Anyone must be able to stop a robotic mower with one push on this red key, outdoors, in all weathers; the same push frees the lid in front of it. Its hinge is a 4 mm pin, the datum, held in lugs whose inner faces are at ±42.2 mm. Pressing the back turns the key by 6 degrees. Two 8 mm springs stand 40 mm behind the pin at ±48 mm on a panel 6 mm below it, and push with 3 N each at rest. Switches under the panel, 42 mm behind the pin at ±8 mm, respond to 6 x 3 mm magnets. The opening in the cover is ±90 mm wide or more and ends 60 mm behind the pin, under a skin whose lower face is 9.5 mm above it. The lid ends 14.5 mm ahead; a rib under it, 36 mm ahead and 20 mm right, sits 0.3 mm above pin height, and a pair of 6 x 3 mm magnets, 30 mm ahead in the middle, holds the lid shut. A trim strip 3 mm thick is glued to the key's front face, in the gap before the lid. Yearly need: 60,000.

The key is a wide hollow cap, so that a hand finds it easily. The push must land well behind the pin, though: on the front 10 mm of the cap, ahead of the pin, it does not turn the key and the mower runs on. Close behind the pin it must be hard: the springs alone ask for 2 x 3 x 40 = 240 N mm, which is 48 N at 5 mm, 16 N at 15 mm and 6 N at 40 mm, and the lid's magnets add to that. So the key as drawn misses its need. The trim strip must become an angle that also covers the top of the cap to 15 mm behind the pin, so that only what works is red, and the red must bear the word STOP, 40 mm behind the pin. It is moulded in ASA coloured right through: scratches stay red and sunlight doesn't make it brittle. Walls are 2.5 mm.

Two lugs at ±40 mm turn on the pin with 0.25 mm play. Side pins in the mould form their holes. Posts locate the springs, and two bosses hold the magnets. At 6 degrees these bosses land on the panel, so a hard blow on the middle of the back goes mostly into the panel and not into the hinge. A blow 80 mm to the side still twists the key: the bosses stand only 8 mm from the middle and the lugs 80 mm apart, so each lug takes (80 - 8) / 80 = 0.9 of its force, one downward and one upward. Two more bosses of the same height must therefore be added 42 mm behind the pin at ±65 mm, where the panel still lies under them; they leave each lug (80 - 65) / 80 = 0.19. A tongue at the back rises against the underside of the cover and sets the rest position.

A toe 16 mm wide reaches 36 mm ahead of the pin, under the lid's rib. Six degrees raise its tip by 36 x sin 6° = 3.8 mm, which lifts the lid. Fine ribs mark the back edge.

CAD program (CadQuery, mm):

```python
"""Stop key, in its place on the mower: x points to the rear, y to the right, z up. The pin's axis lies at x = -64, z = 250."""

from math import cos, radians, tan
import cadquery as cq


def both(half):
    """A list of (x, y, ...) and its mirror image across the mower's middle."""
    return [*half, *((p[0], -p[1], *p[2:]) for p in reversed(half) if p[1])]


def oblong(x0, x1, y0, y1, r=0):
    return [(x0, y0, r), (x1, y0, r), (x1, y1, r), (x0, y1, r)]


def outline(corners, z, inset):
    """The closed outline through convex corners (x, y, radius) at height z, moved inward by inset."""
    at = [cq.Vector(x, y, z) for x, y, _ in corners]
    bends = []
    for k, (_, _, radius) in enumerate(corners):
        come = (at[k] - at[k - 1]).normalized()
        go = (at[(k + 1) % len(at)] - at[k]).normalized()
        half = come.getAngle(go) / 2
        inward = (go - come).normalized()
        tip = at[k] + inward * (inset / cos(half))
        if radius:
            r = radius - inset
            bends.append((tip - come * (r * tan(half)), tip + inward * (r / cos(half) - r), tip + go * (r * tan(half))))
        else:
            bends.append((tip,))
    edges = []
    for k, bend in enumerate(bends):
        if len(bend) == 3:
            edges.append(cq.Edge.makeThreePointArc(*bend))
        edges.append(cq.Edge.makeLine(bend[-1], bends[(k + 1) % len(bends)][0]))
    return cq.Wire.assembleEdges(edges)


def prism(corners, z0, z1, inset=0, draft=1):
    """An outline at z0, drawn to z1 and narrowing that way by its draft."""
    end_inset = inset + abs(z1 - z0) * tan(radians(draft))
    return cq.Workplane(obj=cq.Solid.makeLoft([outline(corners, z0, inset), outline(corners, z1, end_inset)], True))


def posts(spots, d, z0, z1, draft):
    """Round posts or holes of diameter d at z0, narrowing to z1 by their draft."""
    height = abs(z1 - z0)
    cone = cq.Solid.makeCone(d / 2, d / 2 - height * tan(radians(draft)), height, cq.Vector(0, 0, z0), cq.Vector(0, 0, z1 - z0))
    return cq.Workplane("XY").pushPoints(spots).eachpoint(lambda loc: cone.moved(loc))


thin_wall = 2.5
thin_corner_r = 1.2
key_crown = ((-105, 264, 11), (-70, 282, 11), (-35, 285, 10.5), (0, 273, 3))
key_rim = 256
key_edge = 267
key_front = -74.5
key_draft = 1
key_plan = both([(key_front, 90, 0), (-11.5, 88, 28), (-6, 0, 600)])
key_axis = (-64, 250)
key_swing = 6
key_lug_y = 40
key_springs, key_magnets = both([(-24, 48)]), both([(-22, 8)])
toe_tip, toe_y, toe_w, toe_z, toe_t = -100, 20, 16, 250, 2.2  # the key's toe reaches under the lid and lifts it off its magnets
panel_z = 244
bond = 0.05  # the glue line round a bearing, bush, seal or magnet in a moulding
magnet_seat = 6 + 2 * bond
key_seat_z, key_press_z = 264, panel_z + (key_magnets[0][0] + 4.7 - key_axis[0]) * tan(radians(key_swing))


def crown_body(rows, depth=0):
    sections = []
    for x, top, fall in rows:
        middle = top - depth
        side = middle - fall * (100 / 75) ** 2
        sections.append(
            cq.Workplane("YZ", origin=(x, 0, 0))
            .moveTo(-100, 200)
            .lineTo(-100, side)
            .threePointArc((0, middle), (100, side))
            .lineTo(100, 200)
            .close()
            .val()
        )
    return cq.Workplane(obj=cq.Solid.makeLoft(sections))


def key_body(depth=0):
    return prism(key_plan, key_rim - depth, 295, depth, key_draft).intersect(crown_body(key_crown, depth))


def key_lug(y):
    x, z = key_axis
    return prism(oblong(x - 5.5, x + 5.5, y - 1.7, y + 1.7), 285, z - 4, draft=0.6)


def key_toe():
    back, low = key_front + thin_wall, toe_z - toe_t
    return (
        cq.Workplane("XZ", origin=(0, toe_y + toe_w / 2, 0))
        .moveTo(toe_tip, low)
        .lineTo(back - 2, low)
        .tangentArcPoint((back, low + 2), relative=False)
        .lineTo(back, key_rim)
        .lineTo(key_front, key_rim)
        .lineTo(key_front, toe_z + 1)
        .tangentArcPoint((key_front - 1, toe_z), relative=False)
        .lineTo(toe_tip, toe_z)
        .close()
        .extrude(toe_w)
    )


bosses = (
    key_lug(-key_lug_y)
    .union(key_lug(key_lug_y))
    .union(posts(key_magnets, 10.2, 285, key_press_z, 0.6))
    .union(posts(key_springs, 9.6, 285, key_seat_z, 0.6))
    .union(posts(key_springs, 6, key_seat_z, 257, 0.6))
    .intersect(crown_body(key_crown, thin_wall / 2))
)

# fine ribs on its back
ribs = cq.Workplane("XY")
for y in range(-60, 61, 4):
    ribs.add(prism(oblong(-12, -5.3 - abs(y) * 0.058, y - 1, y + 1), key_rim, key_edge - y * y / 900, draft=2))

# rises against the underside of the cover
pad = prism(oblong(-9, 2, -12, 12, 1.5), key_rim, 259.2)

# the hollow, rounded along its top and its two front corners
hollow = key_body(thin_wall).faces(">Z or <X").edges("not <Z").fillet(thin_corner_r)

magnet_seats = cq.Workplane("XY", origin=(0, 0, key_press_z)).pushPoints(key_magnets).circle(magnet_seat / 2).extrude(3)
pin_hole = cq.Workplane("XZ", origin=(key_axis[0], 0, key_axis[1])).circle(4.25 / 2).extrude(60, both=True)

key = (
    key_body()
    .faces(">Z")
    .edges("not <X")
    .fillet(2)
    .union(ribs)
    .union(pad)
    .cut(hollow)
    .union(bosses)
    .union(key_toe())
    .cut(magnet_seats)
    .cut(posts(key_magnets, 5, key_press_z + 3, 277, 0.6))
    .cut(posts(key_springs, 3, 257, 273, 0.6))
    .cut(pin_hole)
)

result = key
```
